- Joins the left and right legs of a helicopter's skid gear, and carries the aircraft.
- Datum: centre of the tube; x across, z up.
- Each leg is a round tube, 42 outside, 30 inside. It meets this part on the centre line at x ±165 and falls outward at 25.5°.
- Two rubber-lined clamps, 26 wide and for 42 round, hold it at x ±97.
- Worst landing, at 2 m/s: 200 kg at 8.6 g on four legs, so 4.2 kN upward at the foot of each leg, x ±460. The tube takes the energy by bending.
- The hollow runs on into the legs and, through 4 mm holes, into the closed skids, so trapped gas and water need a way out here.
- Salt spray. Twenty a year.

The largest bending moment is at the clamps and between them: 4.2 kN × 363 mm = 1.52 kN m. A 42 mm tube with a 6 mm wall has a section modulus of 5,380 mm³, so it sees about 283 MPa. 6061 in the T6 state yields at 240 MPa or more, so a tube near that minimum starts to yield before 4.2 kN. Nor does the landing end there: it brings ½ × 200 kg × (2 m/s)² = 400 J, and at 4.2 kN the legs and the tube between the clamps have sprung only about 16 mm at the feet and taken about 135 J. The load climbs until the tube yields right through, at 1.88 kN m or 5.2 kN a leg, which is 10.6 g, and more in stronger metal. The feet then give about 10 mm for good, and the gear must be replaced. The tube does not break: its metal stretches by about 1%, and can take 8%. The clamps and the frame must be checked for that load, not for 4.2 kN. A 3 mm wall would yield right through at 1.10 kN m, and bend about twice as far. Welding softens the metal, so the finished gear is heat-treated again as one piece.

The tube is sawn to 330 mm on its centre line. Each end is mitred at 12.75°, half of the leg's slope, so both tubes show the same oval and the weld runs evenly.

A 4 mm vent at mid-length, at half height in the tube's aft side, lets out gas. Water runs down the legs into the skids, wherever the vent lies, and must be tipped out through it. Underneath, the vent would lie in the stretched fibre, and a hole about triples the stress at its edge: the metal there would yield from 1.2 kN a leg, against 5.2 kN in the worst landing, and a crack could start. In the side, the hole reaches only 2 mm above and below half height, where bending hardly stresses the tube. Even when the worst landing stretches the tube's underside by 1%, the metal 2 mm from half height stretches by less than 0.1%. That is about 66 MPa, or 200 MPa when tripled, and stays below the 240 MPa at which it yields.

The model, in CadQuery:

```python
"""Cross tube. The origin is on the centre line at one end, so the tube's centre is at x = 165; x runs along the tube, y points down and z aft."""

import math
import cadquery as cq


def tand(a):
    return math.tan(math.radians(a))


TUBE_D = 42
TUBE_WALL = 6  # thick where the welded shoulder takes a landing
KNEE, SHOULDER = (360, 207), (165, 300)  # x and z of the leg's two mitres
VENT_D = 4
THIGH_ANGLE = math.degrees(math.atan2(SHOULDER[1] - KNEE[1], KNEE[0] - SHOULDER[0]))


def mitred_tube(first, last, start, end):
    tube = (
        cq.Workplane("YZ", origin=(first - TUBE_D, 0, 0))
        .circle(TUBE_D / 2)
        .circle(TUBE_D / 2 - TUBE_WALL)
        .extrude(last - first + 2 * TUBE_D)
    )
    between_mitres = (
        cq.Workplane("XY")
        .polyline([
            (first - TUBE_D * tand(start), -TUBE_D),
            (last - TUBE_D * tand(end), -TUBE_D),
            (last + TUBE_D * tand(end), TUBE_D),
            (first + TUBE_D * tand(start), TUBE_D),
        ])
        .close()
        .extrude(TUBE_D, both=True)
    )
    return tube.intersect(between_mitres)


part = mitred_tube(0, 2 * SHOULDER[0], THIGH_ANGLE / 2, -THIGH_ANGLE / 2)
vent = cq.Workplane("XY", origin=(SHOULDER[0], 0, 0)).circle(VENT_D / 2).extrude(TUBE_D)
part = part.cut(vent)  # in the side, where bending hardly stresses the tube

result = part
```
